- Job: in the knee drive of a powered leg exoskeleton, end the joint's travel mechanically, and keep the output bearing in its housing.
- Datum: the joint axis and the bearing's exposed face.
- Bearing: outer ring 80 mm outside, 61 mm inside, flush with the end of a round aluminium housing of 95 mm diameter.
- Output flange: 57 mm across, turning inside the ring. It has two opposite lugs, 12 mm wide, reaching to radius 35.5 mm, and lying 0.5 to 4 mm from the datum face.
- Travel: 114 degrees. At mid-travel the lugs lie on the housing's X axis.
- Room: the swinging link passes 6 mm from the datum face.
- Loads: 131 N m of drive torque against either stop; 138 N m of tilt on the bearing.
- Dry side of the drive, indoors. Twenty a year.

Both jobs act on the same face, so one flat ring does both. I cut it by laser from 4 mm 7075 sheet and drill and countersink it. That leaves 2 mm to the link.

The bore is 62 mm, which lets the flange turn and still covers the bearing's outer ring. Two windows open to radius 37 mm for the lugs. Their ends stand 57 degrees either side of mid-travel and are offset by half a lug, so each lug lands flat. Contact is 4.5 x 3.5 mm on each lug: 131 N m / (2 x 33.25 mm) = 1.97 kN, or 125 MPa, well below the alloy's yield.

Twelve M3 screws sit on an 87 mm circle, in the housing wall outside the bearing. If the ring took all the tilt, the most loaded screw would see 2 x 138 / (12 x 0.0435) = 530 N. Countersunk heads keep the face clear of the link.

The part in CadQuery (millimetres):

```python
"""Knee stop ring.

Z is the joint axis. The bearing's exposed face is at Z = -37, and the ring runs from there to Z = -41, toward the link.
"""

from math import cos, radians, sin
import cadquery as cq

KNEE_RANGE = (-2, 112)
CLEAR = {3: 3.4}
SINK = 2.24  # head of an ISO 10642 screw, in thread diameters


def turned(points, angle):
    c, s = cos(radians(angle)), sin(radians(angle))
    return [(x * c - y * s, x * s + y * c) for x, y in points]


BIG_BEARING_Z = -37
FOOT_R = 47.5
RING_T, RING_BORE_R, WINDOW_R, RING_SCREW_R = 4, 31, 37, 43.5
OUTPUT_Z = BIG_BEARING_Z - RING_T
LUG_HALF = 6
SWING = (KNEE_RANGE[1] - KNEE_RANGE[0]) / 2


def make_windows():
    """The ends of its two windows are the joint's hard stops."""
    reach = 2 * WINDOW_R
    outline = [
        *turned([(0, -LUG_HALF), (reach, -LUG_HALF)], -SWING),
        (reach, 0),
        *turned([(reach, LUG_HALF), (0, LUG_HALF)], SWING),
    ]
    plane = cq.Workplane("XY", origin=(0, 0, OUTPUT_Z))
    window = plane.polyline(outline).close().extrude(RING_T)
    opposite = window.rotate((0, 0, 0), (0, 0, 1), 180)
    return window.union(opposite).intersect(plane.circle(WINDOW_R).extrude(RING_T))


def make_stop_ring():
    return (
        cq.Workplane("XY", origin=(0, 0, OUTPUT_Z))
        .circle(FOOT_R)
        .circle(RING_BORE_R)
        .extrude(RING_T)
        .cut(make_windows())
        .faces("<Z")
        .workplane(origin=(0, 0, OUTPUT_Z))
        .polarArray(RING_SCREW_R, 15, 360, 12)
        .cskHole(CLEAR[3], SINK * 3, 90)
    )


result = make_stop_ring()
```
